Needed: the middle gear of a two-stage step-up in a toy's flywheel drive, 200,000 a year. It turns freely on a fixed 1.5 mm steel shaft.

Positions along the shaft, in mm from the case's joint, right positive:
- End faces that keep it in place: −1.8 and 6.3.
- Driven by a 39-tooth gear, shift −0.35, from 1.1 to 5.9.
- Drives a 9-tooth pinion, shift +0.35, from −1.8 to 0.3.
- Flywheel discs end at −2.3.

Both meshes have module 0.5, 20° pressure angle and 12.0 mm centres, and each steps up by 39 to 9. The driving gear's 2.0 mm axle passes at 12.0 mm and has a collar 3.2 mm across from 0.5 to 1.1. The case allows a radius of 10.5 mm. The driving gear delivers at most 218 N mm. At a brisk push this gear turns at about 2,400 rpm.

Both toothed rings turn together, so one acetal injection moulding replaces two gears and a joint between them. Acetal also serves as the bearing: a 1.6 mm bore runs straight on the steel shaft.

The small ring has 9 teeth with a shift of +0.35, which thickens their roots to 0.81 mm. It takes 22 N from the driving gear over 4.8 mm, about 37 MPa at the root. The large ring passes on 218 × 9 / 39 = 50 N mm, only 5 N at its teeth, so a width of 1.8 mm is enough at about 26 MPa.

The large ring ends at 0.2 mm, so it passes the axle's collar with 0.3 mm to spare and the driving gear with 0.9 mm. The whole gear is 7.7 mm long in a space of 8.1 mm, which leaves 0.4 mm of end play.

The model, in CadQuery:

```python
"""Compound gear. The origin is on the shaft's axis where the two rings meet, 0.2 mm to the right of the case's joint, and z points left.
MIDDLE_Y is measured from the case's joint, right positive."""

import math
import cadquery as cq

SHAFT_D = 1.5
MODULE, WHEEL_TEETH, PINION_TEETH, SHIFT, BACKLASH = 0.5, 39, 9, 0.35, 0.07
MIDDLE_Y = (-1.6, 0.2, 6.1)


def polar(radius, angle):
    return (radius * math.cos(math.radians(angle)), radius * math.sin(math.radians(angle)))


def teeth(count, shift):
    """The outline of an involute spur gear at 20 degrees, a tooth on +x. Each gap ends in a round."""
    pitch, involute = MODULE * count / 2, lambda a: math.tan(a) - a
    base, tip, root = pitch * math.cos(math.radians(20)), pitch + MODULE * (0.95 + shift), pitch - MODULE * (1.25 - shift)
    half = (MODULE * (math.pi / 2 + 2 * shift * math.tan(math.radians(20))) - BACKLASH) / (2 * pitch) + involute(math.radians(20))
    foot = max(root, base - 0.1)
    middle = (foot + tip) / 2
    h_foot, h_middle, h_tip = (math.degrees(half - involute(math.acos(min(base / r, 1)))) for r in (foot, middle, tip))
    step = 360 / count
    outline = cq.Workplane("XY").moveTo(*polar(foot, -h_foot))
    for k in range(count):
        a = k * step
        outline = (
            outline.threePointArc(polar(middle, a - h_middle), polar(tip, a - h_tip))
            .lineTo(*polar(tip, a + h_tip))
            .threePointArc(polar(middle, a + h_middle), polar(foot, a + h_foot))
            .threePointArc(polar(root - 0.06, a + step / 2), polar(foot, a + step - h_foot))
        )
    return outline.close()


wheel = teeth(WHEEL_TEETH, -SHIFT).extrude(MIDDLE_Y[1] - MIDDLE_Y[0])
pinion = teeth(PINION_TEETH, SHIFT).extrude(MIDDLE_Y[1] - MIDDLE_Y[2])

result = wheel.union(pinion).faces(">Z").workplane(origin=(0, 0, 0)).hole(SHAFT_D + 0.1)
```
